- Job: upper cover of a home robot, and the deck for its camera.
- Datum: floor under the middle of the axle; x along the axle, y rearward, z up, in mm.
- Lower body: joins at z 44, over x ±182 and y −85 to 131. A tongue 2 mm high stands 1.6 mm inside its edge. Six screws come from below at (±122, −64), (±165, 70) and (±47, 113), through posts that end at z 68, 44 and 97 in turn.
- Bumper: a separate part, 0.3 mm off this cover. It wraps the front of the humps and closes the lower body between them, ahead of y −40.
- Camera: round base 68 mm across, on a level face at z 84, centred at (0, 13), with screws 24 mm to each side. Two screw heads under it, 4.2 mm across and 1.8 mm high, locate it at (21.7, 25.5) and (−21.7, 0.5).
- Inside: a drive bracket up to z 106 at x ±116, y −14 to 23; a lead-acid battery behind it, which can give off gas. The battery's strap reaches z 80.3 at y 50 to 71, and its terminals z 83 at y 79 to 86.
- Bearing noses 22 mm across leave each side at z 65.6. Under each, a saddle of the lower body rises into the cover's side, 36 mm wide at z 44 and 32 mm at z 65.6. Wheel rims turn at x ±187.5; the rings round the wheels' hubs and the legs of their caps reach in to x ±183.
- Load: the robot's 40 N when it is lifted by this cover.
- Quantity: 2,000 a year, for indoor use.

The contents set the outline. Two humps cover the tall drives, and a valley between them, 124 mm wide at its floor, keeps the camera's deck down at z 84. The humps peak at about z 130.

ABS, moulded with 3 mm walls and 1.5° of draft, gives a stiff cover with a good surface. The openings for the bearing noses run down to the lower edge. The cover therefore drops over the fitted axle, and the mould needs no side slides for them.

Six hanging bosses take the screws from below, so none show on top. A groove inside the rim takes the tongue with 0.2 mm to spare. Two posts under the deck give the camera's screws 10 mm of depth.

Seven slots, each 2 mm wide, sit behind the crest of the tail. Gas under the tail rises to them. Blades in the mould's cavity form them, again without slides.

The humps need vents of their own. Inside they reach about z 126, 14 mm above the tail's slots, and they join the tail only below z 81, so without vents gas that enters them would stay there, over the drives. Each hump therefore has two slots of the same kind through the upper edge of its back, 2 mm wide, at x ±84 and ±164, from y 34 rearward and from z 116 up. The rib under each hump's roof, at x ±144, hangs down to about z 118 at the back and holds gas on either side, so each side gets a slot. Both slots stand beside the roof's sunk panel, because the roof's underside is 3 mm lower beneath it.

The model, in build123d:

```python
"""Shell."""

from functools import cache
from math import cos, radians, sin, tan
from build123d import *

WALL = 3
DRAFT = 1.5
LEAN = tan(radians(DRAFT))
GAP = 0.3
BOSS_D = 7
PILOT_D = 2.3
LEAD_IN = 0.4
TEETH = 27
WHEEL_R = 66
TOOTH_T = 3.6
AXLE_Z = (WHEEL_R - TOOTH_T / 2) * cos(radians(180 / TEETH)) + TOOTH_T / 2  # it stands on two teeth
OVER_CAPS = 406
PARTING = 44
HALF_WIDTH, VALLEY_HALF, NOSE_Y, NOSE_R = 182, 61, -85, 24
ARC_CENTRE, CREST_R, SHOULDER_R = (61, -80), 211, 19
PANEL_X, PANEL_DEPTH = (90, 157), 3
HUMP_BACK = ((41, 125), (46, PARTING))
VALLEY_Z, VALLEY_FRONT, VALLEY_R = 84, -40, 150
DECK = [(-70, 79, 0), (-27, VALLEY_Z, 50), (85, VALLEY_Z, 45), (121, 130, 15), (144, 98, 0)]
VALLEY_BLEND, SEAM_Y, SEAM_W, SEAM_Z = 3, 71, 0.8, 84.2
VENTS, VENT_PITCH, VENT_W, VENT_Y, VENT_Z = 7, 8, 2, 124, 104  # behind the tail's crest, to vent the battery
HUMP_VENTS_X, HUMP_VENT_Y, HUMP_VENT_Z = (84, 164), 34, 116  # on either side of the rib, where the roof is highest inside
TAIL_Y, TAIL_EDGE = 131, 12
TAIL = [(114, 20, 0), (110, 68, 60), (75, TAIL_Y, 38)]
LEDGE_Y, LEDGE_Z, LEDGE_R = 88, 56, 10
TUB = [(HALF_WIDTH, NOSE_Y, NOSE_R), (HALF_WIDTH, LEDGE_Y, LEDGE_R), (TAIL[1][0] + (TAIL[2][0] - TAIL[1][0]) * (LEDGE_Y - TAIL[1][1]) / (TAIL_Y - TAIL[1][1]), LEDGE_Y, 0), TAIL[2]]
TONGUE_H, TONGUE_IN = 2, 1.6
CAMERA_AT = (0, 13, VALLEY_Z)
WELL_X = 24
FLOOR_SCREW_R = 25
FLOOR_SCREW_ANGLE = 30
FLOOR_SCREWS = [(side * FLOOR_SCREW_R * cos(radians(FLOOR_SCREW_ANGLE)), side * FLOOR_SCREW_R * sin(radians(FLOOR_SCREW_ANGLE))) for side in (1, -1)]
NOSE_PLAY = 1.5
BLOCK_NOSE_R = 11
SHELL_SCREWS = [(side * x, y, z) for x, y, z in ((122, -64, 68), (165, 70, PARTING), (47, 113, 97)) for side in (1, -1)]
SADDLE_HALF = 16


def mirrored(half):
    """A whole outline from its +x half."""
    return half + [(-x, *rest) for x, *rest in reversed(half)]


def outline(corners, inset=0.0, plane=Plane.XY):
    """A counter-clockwise polygon of (u, v, corner radius), drawn smaller by inset."""
    moved = []
    for before, here, after in zip(corners[-1:] + corners[:-1], corners, corners[1:] + corners[:1]):
        a, b = (Vector(*here[:2]) - Vector(*before[:2])).normalized(), (Vector(*after[:2]) - Vector(*here[:2])).normalized()
        inward = Vector(-a.Y - b.Y, a.X + b.X) / (1 + a.dot(b))
        convex = 1 if a.cross(b).Z > 0 else -1
        moved.append((Vector(*here[:2]) + inward * inset, max(here[2] - convex * inset, 0.3) if here[2] else 0))
    with BuildSketch(plane) as sketch:
        Polygon(*[at for at, _ in moved], align=None)
        for at, radius in moved:
            if radius:
                fillet(sketch.vertices().sort_by_distance(at)[0], radius)
    return sketch.sketch


def drafted(corners, z0, z1, inset=0.0, widest=None, lean=LEAN):
    """The outline as a prism that narrows away from the height at which it is widest."""
    widest = z0 if widest is None else widest
    with BuildPart() as prism:
        loft([outline(corners, inset + lean * abs(z - widest), Plane.XY.offset(z)) for z in (z0, z1)], ruled=True)
    return prism.part


def rectangle(x0, x1, y0, y1, r=0):
    return [(x0, y0, r), (x1, y0, r), (x1, y1, r), (x0, y1, r)]


def turned(profile):
    """A solid of revolution about Z from (r, z) or (r, z, corner radius)."""
    with BuildPart() as solid:
        revolve(outline([(*p, 0)[:3] for p in profile], plane=Plane.XZ), Axis.Z)
    return solid.part


def post(x, y, z0, z1, d, lean=LEAN / 2):
    """A drafted round post, d across at its free end z1."""
    root = d / 2 + lean * abs(z1 - z0)
    return turned([(0, z0), (root, z0), (d / 2, z1), (0, z1)]).moved(Pos(x, y))


UP = (Align.CENTER, Align.CENTER, Align.MIN)
DOWN = (Align.CENTER, Align.CENTER, Align.MAX)


def rim(solid, above):
    """The edges round those faces that lie wholly above that height."""
    top = [e for f in solid.faces() if f.bounding_box().min.Z > above for e in f.edges()]
    return [e for e in top if sum(e.is_same(other) for other in top) == 1]


def hump(inset):
    x0, x1 = VALLEY_HALF, HALF_WIDTH
    (top_y, top_z), (foot_y, foot_z) = HUMP_BACK
    slope = (foot_y - top_y) / (top_z - foot_z)
    axis = Axis((0, *ARC_CENTRE), (1, 0, 0))
    with BuildPart() as solid:
        add(drafted(rectangle(x0, x1, NOSE_Y - 15, 70), 0, 140, inset - LEAN * PARTING))
        with Locations((0, *ARC_CENTRE)):
            Cylinder(CREST_R - inset, OVER_CAPS, rotation=(0, 90, 0), mode=Mode.INTERSECT)
        crest = solid.faces().filter_by(GeomType.CYLINDER).sort_by(SortBy.AREA)[-1]
        fillet(crest.edges().sort_by(SortBy.LENGTH)[-2:], SHOULDER_R - inset)
        back = Plane((0, top_y - inset, top_z), x_dir=(1, 0, 0), z_dir=(0, 1, slope))
        split(bisect_by=back, keep=Keep.BOTTOM)
        rear = solid.faces().sort_by(Axis.Y)[-1]
        fillet(rear.edges().sort_by(Axis.Z)[1:], 5 - inset)
        # sunk panel
        floor, side = CREST_R - PANEL_DEPTH + ARC_CENTRE[1], PANEL_DEPTH / 2
        panel = [(PANEL_X[0], floor, 0), (PANEL_X[1], floor, 0), (PANEL_X[1] + 3 * side, floor + 3 * PANEL_DEPTH, 0), (PANEL_X[0] - 3 * side, floor + 3 * PANEL_DEPTH, 0)]
        start = outline(panel, -inset, Plane.XZ.offset(-ARC_CENTRE[0]))
        revolve(start, axis, 60, mode=Mode.SUBTRACT)
        # round noses
        nose = [(x0 - GAP, NOSE_Y, NOSE_R), (x1 + GAP, NOSE_Y, NOSE_R), (x1 + GAP, 80, 0), (x0 - GAP, 80, 0)]
        add(drafted(nose, PARTING, 140, inset), mode=Mode.INTERSECT)
    return solid.part


def deck(inset):
    """All that lies under the valley's floor and the tail's scoop."""
    with BuildPart() as solid:
        side = [(DECK[0][0], 0, 0), (DECK[-1][0], 0, 0), *reversed(DECK)]
        extrude(outline(side, inset, Plane.YZ), HALF_WIDTH, both=True)
    return solid.part


def tail(inset):
    with BuildPart() as solid:
        add(drafted(mirrored(TAIL), PARTING, 140, inset))
        add(deck(inset), mode=Mode.INTERSECT)
        fillet([e for e in rim(solid, PARTING + 5) if e.center().Y > TAIL[0][1] + 8], TAIL_EDGE - inset)
    return solid.part


def valley(inset):
    with BuildPart() as solid:
        with Locations((0, -15, PARTING)):
            Box(2 * (VALLEY_HALF + 14), 100, 60, align=UP)
        add(deck(inset), mode=Mode.INTERSECT)
        with Locations((0, VALLEY_FRONT - VALLEY_R, PARTING)):
            Cone(VALLEY_R + inset, VALLEY_R + inset + 60 * LEAN, 60, align=UP, rotation=(0, 0, -90), mode=Mode.SUBTRACT)
    return solid.part


def ledge(inset):
    with BuildPart() as solid:
        plan = mirrored([(HALF_WIDTH, 25, 0), (HALF_WIDTH, LEDGE_Y, LEDGE_R)])
        add(drafted(plan, PARTING, LEDGE_Z - inset, inset))
        fillet(solid.faces().sort_by(Axis.Z)[-1].edges().sort_by(Axis.Y)[1:], 5 - inset)
    return solid.part


@cache
def shell_form(inset=0.0):
    """The upper body as one solid, smaller all round by inset."""
    with BuildPart() as solid:
        add(hump(inset))
        mirror(about=Plane.YZ)
        add([valley(inset), tail(inset), ledge(inset)])
        if not inset:  # blend the humps into the valley
            feet = [e for e in solid.edges() if (box := e.bounding_box()).size.X < 0.5 and abs(abs(box.center().X) - VALLEY_HALF - 1) < 0.5 and VALLEY_Z - 4 < box.min.Z and box.max.Z < VALLEY_Z + 0.1]
            fillet(feet, VALLEY_BLEND)
    return solid.part


def axle_opening(grow):
    """Where the chassis' saddle rises into the shell's side."""
    half = SADDLE_HALF + grow
    return outline([(-half - 2, PARTING, 0), (half + 2, PARTING, 0), (half, AXLE_Z + grow, 0), (-half, AXLE_Z + grow, 0)], plane=Plane.YZ.offset(HALF_WIDTH - 6))


def axle_notches():
    with BuildPart() as notches:
        extrude(axle_opening(0.2), 50, dir=(1, 0, 0))
        with BuildSketch(Plane.YZ.offset(HALF_WIDTH - 6)):
            with Locations((0, AXLE_Z)):
                Circle(BLOCK_NOSE_R + NOSE_PLAY)
        extrude(amount=50)
        mirror(about=Plane.YZ)
    return notches.part


def hanging_boss(x, y, z, height):
    """A screw boss with its mouth at z, cored up to the wall that it hangs from."""
    mouth, taper = PILOT_D / 2 + 0.05, height * LEAN / 2.5
    section = [(mouth + LEAD_IN, 0), (BOSS_D / 2, 0), (BOSS_D / 2 + taper, height), (mouth - taper, height), (mouth, LEAD_IN)]
    return turned(section).moved(Pos(x, y, z))


def rebate():
    """Room for the chassis' tongue."""
    return drafted(mirrored(TUB), PARTING, PARTING + TONGUE_H + 0.2, TONGUE_IN - 0.2)


def shell_fittings():
    """Screw bosses and ribs under the shell."""
    with BuildPart() as fittings:
        add([hanging_boss(*at, 30) for at in SHELL_SCREWS])
        for side in (1, -1):
            add(post(side * WELL_X, CAMERA_AT[1], VALLEY_Z, VALLEY_Z - 10, BOSS_D))
            low, x = CREST_R + ARC_CENTRE[1] - 12, side * 144
            rib = [(x - 0.7, low, 0), (x + 0.7, low, 0), (x + 1.1, low + 12, 0), (x - 1.1, low + 12, 0)]
            revolve(outline(rib, plane=Plane.XZ.offset(-ARC_CENTRE[0])), Axis((0, *ARC_CENTRE), (1, 0, 0)), 48)
    return fittings.part


def vents():
    return [drafted(rectangle(x - VENT_W / 2, x + VENT_W / 2, VENT_Y, TAIL_Y + 5), VENT_Z, VENT_Z + 20, lean=-LEAN) for x in ((k - (VENTS - 1) / 2) * VENT_PITCH for k in range(VENTS))]


def hump_vents():
    """Slots through the upper edge of each hump's back, for gas that the tail's slots don't reach."""
    return [drafted(rectangle(side * x - VENT_W / 2, side * x + VENT_W / 2, HUMP_VENT_Y, HUMP_BACK[1][0]), HUMP_VENT_Z, HUMP_VENT_Z + 20, lean=-LEAN) for x in HUMP_VENTS_X for side in (1, -1)]


@cache
def make_shell():
    with BuildPart() as room:
        add([shell_form(WALL), rebate()])
        add(shell_fittings(), mode=Mode.SUBTRACT)
    with BuildPart() as shell:
        add(shell_form())
        add(room.part, mode=Mode.SUBTRACT)
        add([axle_notches(), *vents(), *hump_vents()], mode=Mode.SUBTRACT)
        with Locations((0, SEAM_Y, SEAM_Z)):  # seam where the tail begins
            Box(2 * HALF_WIDTH, SEAM_W, 2, align=UP, mode=Mode.SUBTRACT)
        with Locations(CAMERA_AT):
            with Locations((WELL_X, 0), (-WELL_X, 0)):
                Cylinder(PILOT_D / 2, 11, align=DOWN, mode=Mode.SUBTRACT)
            with Locations(*FLOOR_SCREWS):  # the heads of the camera's floor screws locate it
                Cylinder(2.25, WALL + 1, align=DOWN, mode=Mode.SUBTRACT)
    return shell.part


result = make_shell()
```
